A gimbal's camera cage tilts on a motor shaft at its left side, seen from behind the camera, and this part joins the two. Datum is the tilt axis, on the cage's side face. That face is the edge of an 8 mm plate whose middle lies 19 mm ahead of the axis, with M3 threads 14 mm above and 20 mm below it.

The shaft's flange, 25 mm in diameter, faces the cage 4 mm out from datum. It has a pilot 9.96 mm in diameter and 2 mm long, and three M3 threads on a 19 mm circle, at 60°, 180° and 300° from straight ahead. A fixed arm passes 9 mm out from datum, and the camera sits close inside, so nothing should stand proud. The part carries half of about 2 kg, at up to 3 g, and the motor's 0.33 N m. Make 200 a year.

Flange and cage leave exactly 4 mm between them, so this is a 4 mm plate. The loads are light: 30 N of weight, and 0.33 N m that three screws on a 9.5 mm radius share at 12 N each. Milled 6061 is ample, and matches the cage.

The outline covers only what it joins. It runs from 23 mm ahead of the axis, level with the cage plate's front, to 15 mm behind it, just past the flange. It reaches 20 mm up and 26 mm down, 6 mm beyond each cage screw. The rear corners are rounded to 14 mm, where nothing is carried.

A 10 mm hole takes the shaft's pilot and sets the axis; the screws only clamp. All five holes are countersunk, so both faces stay flush. The two cage screws go in from outside and the three flange screws from inside, as their threads demand.

The model, in build123d:

```python
"""Drive ear. Origin on the tilt axis at the outer face, 4 mm out from datum; x points ahead, y up and z in toward the cage."""

from math import cos, radians, sin
from build123d import *

CLEAR = {2: 2.4, 2.5: 2.9, 3: 3.4, 4: 4.5}
SUNK_HEAD = 2.24  # ISO 10642: head over thread diameter
FLANGE_PCD = 19
PILOT_D = 10
CAGE_X = 19
CAGE_T = 8
EAR_T = 4
EAR_TOP = 20
EAR_LOW = -26
EAR_SCREWS = (14, -20)
ADD = Mode.ADD
CUT = Mode.SUBTRACT
Z = Vector(0, 0, 1)
STANDING = (Align.CENTER, Align.CENTER, Align.MIN)


def polar(r, angle, across=0):
    a = radians(angle)
    return r * cos(a) - across * sin(a), r * sin(a) + across * cos(a)


def circle_of(pcd, count, start=0):
    return [polar(pcd / 2, start + 360 * k / count) for k in range(count)]


def level(points, z):
    return [(x, y, z) for x, y in points]


def outline(points, plane=Plane.XY):
    with BuildSketch(plane) as sketch:
        Polygon(*[p[:2] for p in points], align=None)
        for u, v, size in (p for p in points if len(p) > 2 and p[2]):
            corner = sketch.vertices().sort_by_distance((u, v, 0))[0]
            if size > 0:
                fillet(corner, size)
            else:
                chamfer(corner, -size)
    return sketch.sketch


def prism(points, start, end, plane=Plane.XY, mode=ADD):
    extrude(outline(points, plane.offset(start)), end - start, dir=plane.z_dir, mode=mode)


def boss(d, length, places, along=Z, mode=ADD):
    with Locations(*[Plane(p, z_dir=along) for p in places]):
        Cylinder(d / 2, length, align=STANDING, mode=mode)


def drilled(d, depth, places, along=Z):
    boss(d, depth, places, along, CUT)


def lead_in(d, size, places, along=Z):
    with Locations(*[Plane(p, z_dir=along) for p in places]):
        Cone(d / 2 + size, d / 2, size, align=STANDING, mode=CUT)


def countersunk(m, depth, places, along=Z):
    drilled(CLEAR[m], depth, places, along)
    lead_in(CLEAR[m], (SUNK_HEAD * m - CLEAR[m]) / 2, places, along)


def cage_ear(back):
    front = CAGE_X + CAGE_T / 2
    prism([(front, EAR_LOW), (front, EAR_TOP), (back, EAR_TOP, 14), (back, EAR_LOW, 14)], 0, EAR_T)
    drilled(PILOT_D, EAR_T, [(0, 0, 0)])


with BuildPart() as ear:
    cage_ear(-15)
    countersunk(3, EAR_T, [(CAGE_X, z, 0) for z in EAR_SCREWS])
    countersunk(3, EAR_T, level(circle_of(FLANGE_PCD, 3, 60), EAR_T), -Z)

result = ear.part
```
